A fork carrier has two upright side plates, 110 deep and 600 high, with inner faces 408 apart. Their lower part is already joined. This piece joins them near the top, 120 a year.

Datum is the side plates' rear lower corner, x forward and z up. Lift chains and hoses run down between the plates and take everything up to x = 49. At full lift, the pulleys they run over come down between the plates too, within the same limit. The tilting fork frame swings close in front, up to z = 455. A small hose bracket needs a flat face to stand on from behind, between z = 470 and 480.

A load hung 100 off centre twists the carrier with about 1.5 kN m. The carrier is all weldable steel.

Chains behind and the fork frame below leave a clear place high up and forward. I put the tie's rear face at x = 80, which is 31 from the chains and hoses, so the carrier can rise past the pulleys at full lift. Its front face at x = 100 stays inside the side plates' depth.

A flat plate, 408 × 120 × 20, stands across between the sides and is welded to both. It starts at z = 460, just over the fork frame's swing, and ends 20 below the top of the sides, which leaves a ledge for the weld. Its rear face gives the hose bracket its seat.

Standing on edge, the plate is deep against racking: 1.5 × 10⁶ / (20 × 120² / 6) = 31 MPa if it took the whole moment. S355 is ample, and laser cutting finishes the piece in one step.

The model, in OpenSCAD:

```openscad
// Carrier tie. The brief's datum, the side plates' rear lower corner, is at x = 1180, z = 280 here; y = 0 is midway between the plates.

$fn = 96;

thick = 20;                                        // thickness of the tie, and of the side plates
leg_y = 410;
rail_h = 50;
carriage_y = leg_y - rail_h - 5 - thick;
mast_y = carriage_y - 1;
inner_y = mast_y - rail_h - 5;
carrier_y = inner_y - rail_h - 5 - thick;
carrier_z = [280, 880];
carrier_tie_x = 1260;
carrier_tie_z = 740;

translate([carrier_tie_x, -carrier_y, carrier_tie_z])
    cube([thick, 2 * carrier_y, carrier_z[1] - 20 - carrier_tie_z]);
```
